Design the rotor shaft of a robot joint's motor. Distances run from its gear end.

- 0 to 9 mm: the gear's wave generator, bore 24, pressed on
- 9.5 to 13.5: a shaft seal for 25 mm
- 14.5 to 21.5: front ball bearing, bore 25
- 28.5 to 48.5: magnet rotor, bore 28.06, bonded on; its gear-side end must be located
- 53 to 60: rear ball bearing, bore 25
- 60 to 63: brake hub, bore 24, pressed on
- A cable tube 18 mm across passes through the middle and turns at a different speed.
- Torque 4.1 N m at peak, 3,000 rpm. Axial thrust up to 145 N goes through the bearings' inner rings.
- 360 a year.

Everything sits on one axis, and a tube must pass through it. So the shaft is turned from 42CrMo4 bar, drilled through at 19 mm, which leaves 0.5 mm round the tube, and ground on its seats.

The diameters rise from both ends toward the middle: 24, 25, 28. Each bearing slides over the smaller press seat before it meets its own, and stops against the 28 mm shoulder, which passes the thrust on. The press seats are 24.04 mm, 0.04 over their bores; the bearing seats are 25.01. The front one continues under the seal, so its lip also runs on a ground face.

A collar 30 mm across and 1.2 wide locates the rotor while its adhesive sets.

The thinnest wall is (24.04 − 19) / 2 = 2.5 mm. At 4.1 N m it sees about 2.5 MPa in shear, so the bore costs no strength that matters.

The model, in OpenSCAD:

```openscad
// Large motor shaft. z runs along its axis from the gear end, which lies at z = -23, to the brake hub's end at z = 40.

$fn = 96;

out = 79;
spigot = 18;
floor_t = 5;
hub_floor = 8;
spline = 10;
gear = 34;
seal = [25, 33, 4];
ball = [25, 37, 7];
shaft_bore_d = 19;
stator_at = 2;
rotor_seat_d = 28;
rear = 39;
press = 0.04;

STATOR_LENGTH = 27;
ROTOR_LENGTH = 20;
BALL_SPRING_ROOM = 1;

socket_floor = spigot + 0.5 - out;
hub_at = socket_floor + floor_t;
cup_at = hub_at + hub_floor;
plate_at = cup_at + gear;  // the circular spline's seat
shaft_at = plate_at - spline + 0.5;
front_ball_at = plate_at + seal[2] + 1;
rear_ball_top = rear - 1 - BALL_SPRING_ROOM;
rear_ball_at = rear_ball_top - ball[2];
rotor_at = stator_at + (STATOR_LENGTH - ROTOR_LENGTH) / 2;

// The section of a turned piece from counterclockwise [radius, z] points, with its square outside edges broken.
function half_section(points, edge = 0.4) =
    let (n = len(points))
    [for (i = [0 : n - 1])
        let (
            b = points[i],
            come = b - points[(i + n - 1) % n],
            go = points[(i + 1) % n] - b,
            size = min(edge, norm(come) / 2.5, norm(go) / 2.5)
        )
        each cross(come, go) > 0
            ? [b - come / norm(come) * size, b + go / norm(go) * size]
            : [b]];

// [radius, z] points of a stepped contour from rows of [diameter, from z, to z].
function steps(rows) = [for (row = rows, z = [row[1], row[2]]) [row[0] / 2, z]];

// Revolves the section between a rising outside contour and a falling inside one about z.
module turned(outside, inside, edge = 0.4) {
    rotate_extrude()
        polygon(half_section(concat(outside, inside), edge));
}

// The motor shaft's ground seats: wave generator, seal with front bearing, rear bearing, brake hub.
end_d = ball[0] - 1 + press;
ball_d = ball[0] + 0.01;
front_seats = [
    [end_d, shaft_at, plate_at - 0.5],
    [ball_d, plate_at - 0.5, front_ball_at + ball[2]],
];
rear_seats = [
    [ball_d, rear_ball_at, rear_ball_top],
    [end_d, rear_ball_top, rear + 1],
];
middle = [
    [rotor_seat_d, front_ball_at + ball[2], rotor_at - 1.2],
    [rotor_seat_d + 2, rotor_at - 1.2, rotor_at],
    [rotor_seat_d, rotor_at, rear_ball_at],
];

turned(
    steps(concat(front_seats, middle, rear_seats)),
    steps([[shaft_bore_d, rear + 1, shaft_at]]),
    0.3
);
```
